The spindle extends a servo's brass output shaft downward, to its lower bearing and its angle sensor. Heights are from the floor of that bearing, on which the spindle must stand to take a push. The bearing's bore is 1.82 mm and 2.3 mm deep, with a 0.3 mm lead-in at its mouth; its floor is 0.7 mm thick with a 1.3 mm hole. A gear with a 1.82 mm bore runs on the spindle from 3.35 to 5.85 mm. The shaft's 1.78 mm hole begins at 6.05 mm, grips from 6.35 mm and ends at 11.05 mm. The sensor's hub lies from -1.8 to -4.4 mm and springs onto a D-shaped key, 1.2 mm across with its flat 0.4 mm from the axis. At stall the bearing pushes sideways with 95 N. The need is 50,000 a year.

Bending decides the steel. The 95 N acts in the middle of the bearing, about 5.35 mm from where the brass shaft grips: 95 x 5.35 / 0.573 mm³ = about 890 MPa in a 1.8 mm round. Soft steel would bend, so the spindle is 100Cr6, hardened to 58 HRC. That also gives the gear and the bush a hard surface to run on.

It is turned from bright wire at both ends, milled for the flat, hardened, then ground on shank and key. One plain 1.8 mm diameter serves the bush, the gear and the press fit, which has 0.02 mm of interference over 4.4 mm between the lead-ins.

Below it the diameter steps to the 1.2 mm key, and the step is the thrust shoulder. The key is 4 mm long. Its flat begins 0.7 mm down, so it stays round through the bearing's floor. Tapered ends lead it into the shaft and the sensor.

The part in CadQuery (millimetres):

```python
"""Output spindle. The thrust shoulder is z = 0, with the key under it."""

import cadquery as cq

FLAT_TOP = 22.3
PANEL_DEPTH = 0.25
WALL = 0.8
CEILING = FLAT_TOP - PANEL_DEPTH - WALL
FIRST_W, SECOND_W, THIRD_W, OUTPUT_W = 0.6, 0.8, 1.4, 3.2
WHEEL_GAP, END_PLAY = 0.25, 0.2
OUTPUT_Z = CEILING - WHEEL_GAP - OUTPUT_W
THIRD_Z = OUTPUT_Z - WHEEL_GAP - THIRD_W
SECOND_Z = THIRD_Z - WHEEL_GAP - SECOND_W
FIRST_Z = SECOND_Z - WHEEL_GAP - FIRST_W
DECK_TOP = FIRST_Z - END_PLAY
FOOT_BUSH_L = 3.0
FOOT_BUSH_FLOOR = 0.7
FOOT_BUSH_Z = DECK_TOP - FOOT_BUSH_L
SPINDLE_D = 1.8
SPINDLE_SEAT = 5.0
KEY_D = 1.2
KEY_FLAT = 0.4
KEY_L = 4.0
SPINDLE_Z = FOOT_BUSH_Z + FOOT_BUSH_FLOOR


def turned(profile):
    """The solid that a closed profile of (diameter, z) gives about z."""
    return (
        cq.Workplane("XZ")
        .polyline([(d / 2, z) for d, z in profile])
        .close()
        .revolve(360, (0, 0), (0, 1))
    )


SPINDLE_L = OUTPUT_Z + SPINDLE_SEAT - SPINDLE_Z

spindle = turned([(0, -KEY_L), (KEY_D - 0.5, -KEY_L), (KEY_D, 0.4 - KEY_L), (KEY_D, 0), (SPINDLE_D, 0),
                  (SPINDLE_D, SPINDLE_L - 0.3), (SPINDLE_D - 0.3, SPINDLE_L), (0, SPINDLE_L)])
spindle = spindle.cut(
    cq.Workplane("XY")
    .box(KEY_D, KEY_D, KEY_L, centered=(False, True, False))
    .translate((KEY_FLAT, 0, -FOOT_BUSH_FLOOR - KEY_L))
)

result = spindle
```
